A fuse port in the end of a sealed electronics bay needs a gasket. The port is an opening of 176 x 90 mm with 10 mm corners. A flat cover of 226 x 138 mm, also with 10 mm corners, closes it and shares its middle.

Eight screws hold the cover, at 34 and 101 mm either side of the middle and 57 mm above and below it. Each goes into a fitting, an open-ended rivet nut, whose head, 10 mm across and 1 mm high, stands on the bay's wall and meets the cover, so the two plates stay 1 mm apart. The port faces wheel spray behind a loose hatch, from -20 to 40 °C. It is opened only to change a fuse, and the gasket should stay put then. 60 a year.

Since the screw fittings hold the plates 1 mm apart, the gasket can't be crushed however hard the screws are turned. I choose soft foam 1.5 mm thick, which this gap squeezes by a third: enough to follow thin sheet between screws without bowing the cover.

The outline matches the cover and the window matches the port, so the foam fills the whole overlap, 24 to 25 mm wide. Eight holes of 11 mm clear the 10 mm heads by 0.5 mm all round. At least 6.5 mm of unbroken foam remains between each hole and the port, and as much between each hole and the outer edge. The foam can't stop water that creeps in along a screw, though: the rivet nuts are open at the back, so it would follow the thread into the bay. Each of the eight screws needs an M5 sealing washer with a rubber face under its head.

The foam is self-adhesive and stays on the wall when the cover comes off. It is cut by laser, so a ring with ten openings and edges needs no cutting die for 60 a year.

CAD program (CadQuery, mm):

```python
"""Port gasket. The rivet nuts' heads limit its squeeze.

x across from the port's middle, y up from the bay's floor, which lies 69 below that middle, z outward from the wall.
"""

import cadquery as cq

SIDES = (1, -1)
RIVET_NUT = {5: (7, 10, 1, 12, 5.5), 8: (11, 16, 1.5, 16.5, 8)}  # hole, head, head height, length, thread
PORT_Z = 69
PORT_OPENING = (176, 90)
PORT_COVER = (226, 138)
PORT_SCREWS = [(x, PORT_Z + s * 57) for x in (-101, -34, 34, 101) for s in SIDES]
THIN_FOAM = 1.5

t = THIN_FOAM
hole = RIVET_NUT[5][1] + 1

plate = (
    cq.Workplane("XY", origin=(0, PORT_Z, 0))
    .rect(*PORT_COVER)
    .rect(*PORT_OPENING)
    .extrude(t)
    .edges("|Z")
    .fillet(10)
)
screw_holes = cq.Workplane("XY").pushPoints(PORT_SCREWS).circle(hole / 2).extrude(t)

result = plate.cut(screw_holes)
```
